- Connects a horizontal actuator's tubular rod to a ball-eye rod end.
- Rod: 35 mm outside, 27 mm bore, M30 × 1.5 inner thread 17 mm long. Its end face is the datum.
- Rod end: male M16 × 2, its shank ending 66 mm from the eye's centre. The eye's centre lies 48 mm beyond the datum.
- An 8 mm thin nut locks the rod end against this part, which must be held meanwhile.
- Load: 2,160 N push and pull, no bending.
- Dry indoor use, constant reversal.
- Quantity: 450 a year.

Push and pull reverse all the time, so both threads need a face to lock against. A 35 mm collar, 12 mm long, seats on the rod's end, and its other face takes the thin nut. Behind the collar are 16 mm of M30 × 1.5, with a 3 mm relief so that the collar seats.

The M16 thread runs right through all 28 mm. The shank reaches 30 mm past the collar's face, so it fills the thread and ends in the hollow rod.

Two flats, 30 mm across and 9 mm long, let a spanner hold the part while the nut is tightened. The force is small for it: at the relief, 2,160 N on about 400 mm² gives 5 MPa. The connecting threads set the sizes, so free-cutting steel is enough. It is turned from bar, tapped, given its flats and zinc plated.

The part in CadQuery (millimetres):

```python
"""Ram plug."""

import cadquery as cq

RELIEF = 3
UNDERCUT = 2.4
ROD_THREAD_L = 16
ROD, ROD_THREAD, PLUG = 35, 30, 12
PLUG_FLATS, FLATS_L = 30, 9
EYE_THREAD = 16

# Z = 0 is the rod's end face, and +Z points to the eye.
outside = [
    (ROD_THREAD - 2, -ROD_THREAD_L), (ROD_THREAD, 1 - ROD_THREAD_L), (ROD_THREAD, -RELIEF),
    (ROD_THREAD - UNDERCUT, -RELIEF), (ROD_THREAD - UNDERCUT, 0),
    (ROD - 1, 0), (ROD, 0.5), (ROD, PLUG - 1), (ROD - 2, PLUG)]

result = (
    cq.Workplane("XZ")
    .polyline([(0, -ROD_THREAD_L), *[(d / 2, z) for d, z in outside], (0, PLUG)])
    .close()
    .revolve(360, (0, 0), (0, 1))
)

flats = (
    cq.Workplane("XY", origin=(0, 0, PLUG))
    .pushPoints([(0, s * (PLUG_FLATS / 2 + 5)) for s in (1, -1)])
    .rect(ROD, 10)
    .extrude(-FLATS_L)
)
result = result.cut(flats)

result = result.faces(">Z").workplane(origin=(0, 0, PLUG)).hole(EYE_THREAD)
```
